A small motor raises the barrel of a toy through a worm drive. This is the worm. With the motor off, it must hold the barrel up by itself.

Datum: the motor's front face.

- The shaft is 2 mm, knurled, and stands out 9.5 mm. A bearing nose takes up the first 1.6 mm.
- The wheel is nylon, with 24 straight teeth of module 0.5 and 20 degrees, 13 mm over the tips. Its axis crosses the shaft at right angles, 9.1 mm away and 8.3 mm from the datum.
- One turn moves the wheel by one tooth.
- The wheel pushes back with up to 4.5 N mm.
- The shaft turns at about 10,000 rpm, in short bursts both ways.
- It is fitted with a hand press; 100,000 a year.

Holding without power calls for a small lead angle. One start of module 0.5 on a 6 mm pitch diameter advances 1.57 mm a turn, which is 4.8 degrees. It can't be driven back while friction is above about 0.08. Acetal on nylon should stay above that, but a greased pair should be tested.

The tooth force is only 4.5 / 6 = 0.75 N, so moulded acetal is strong enough, and it runs quietly against nylon at this speed.

The worm is 10 mm long and starts 0.3 mm off the motor's nose, so it ends 11.9 mm from the motor's face. The teeth can touch up to 3.3 mm past the wheel's axis, at 11.6 mm, and are covered. The last 2.4 mm overhang the shaft.

It is 7 mm across, with about 1.4 mm of wall under the thread. The bore is 1.97 mm, a press fit on the knurl. The mould splits through the axis, and a slide pulls the bore.

CAD program (build123d, mm):

```python
"""Worm. One right-handed start; its lead angle of 4.8 degrees holds the barrel.
The axis is z, pointing away from the motor; z = 0 is the end next to the motor, 1.9 mm from the motor's front face."""

import math
from build123d import *

CUT = Mode.SUBTRACT
PIN_PRESS = 0.03  # what the bore is smaller than the motor's shaft, whose knurl comes on top
PIN_D = 2
MODULE = 0.5
PRESSURE_ANGLE = 20
WORM_PITCH_D, WORM_LENGTH = 6, 10
WORM_LEAD = math.pi * MODULE


def outline(*polygons):
    """A sketch of polygons; a corner with a third number is rounded to that radius."""
    with BuildSketch() as sketch:
        for corners in polygons:
            points = [corner[:2] for corner in corners]
            anticlockwise = sum(a[0] * b[1] - b[0] * a[1] for a, b in zip(points, points[1:] + points[:1])) > 0
            Polygon(*(points if anticlockwise else points[::-1]), align=None)
            for corner in corners:
                if len(corner) > 2:
                    fillet(sketch.vertices().sort_by_distance((*corner[:2], 0))[0], corner[2])
    return sketch.sketch


def across(axis, at):
    """The sketch plane square to an axis: (y, z) across x, (x, z) across y, (x, y) across z."""
    return {"x": Plane.YZ.offset(at), "y": Plane.XZ.offset(-at), "z": Plane.XY.offset(at)}[axis]


def feature(solid, mode=Mode.ADD, within=None, twin=False):
    """Adds a solid to the piece in hand, or cuts it out: only what lies within another, and with twin on both sides."""
    with BuildPart() as tool:
        add(solid)
        if twin:
            mirror(about=Plane.XZ)
        if within is not None:
            add(within, mode=Mode.INTERSECT)
    add(tool.part, mode=mode)


def turned(profile, axis=Axis.Z):
    """A profile revolved about an axis: (r, z) about z, (x, r) about x, (r, y) about y."""
    with BuildPart() as solid:
        revolve((Plane.XZ if axis == Axis.Z else Plane.XY) * outline(profile), axis)
    return solid.part


def rod(axis, d, start, end, *centres, draft=0, lead=0):
    """Round bosses, pegs or holes of diameter d at end, wider toward start by the draft. lead: a chamfer on a peg's end, or if negative a hole's countersunk mouth at start."""
    length, r = abs(end - start), d / 2
    root = r + length * math.tan(math.radians(draft))
    foot = [(root - lead, 0), (root, -lead)] if lead < 0 else [(root, 0)]
    tip = [(r, length - lead), (r - lead, length)] if lead > 0 else [(r, length)]
    plane = across(axis, start)
    way = Vector(*(math.copysign(name == axis, end - start) for name in "xyz"))
    with BuildPart() as solid:
        with Locations(*(Plane(plane.from_local_coords(centre[:2]), plane.x_dir, way).location for centre in centres or [(0, 0)])):
            add(turned([(0, 0), *foot, *tip, (0, length)]))
    return solid.part


def bore(axis, d, start, end, *centres, draft=0, lead=0, within=None):
    feature(rod(axis, d, start, end, *centres, draft=draft, lead=-lead), CUT, within)


pitch_r, slope = WORM_PITCH_D / 2, math.tan(math.radians(PRESSURE_ANGLE))
half_gap = WORM_LEAD / 4
section = [(pitch_r + rise, way * (half_gap + rise * slope)) for rise, way in ((-1.25 * MODULE, -1), (1.1 * MODULE, -1), (1.1 * MODULE, 1), (-1.25 * MODULE, 1))]
with BuildPart() as groove:
    with BuildLine():
        Helix(WORM_LEAD, WORM_LEAD, pitch_r)
    with BuildSketch(Plane.XZ):
        add(outline(section))
    sweep(is_frenet=True)
with BuildPart() as worm:
    Cylinder(pitch_r + MODULE, WORM_LENGTH, rotation=(0, 0, 90), align=(Align.CENTER, Align.CENTER, Align.MIN))
    for k in range(-1, math.ceil(WORM_LENGTH / WORM_LEAD) + 1):
        with Locations((0, 0, k * WORM_LEAD)):
            add(groove.part, mode=CUT)
    bore("z", PIN_D - PIN_PRESS, 0, WORM_LENGTH, lead=0.2)

result = worm.part
```
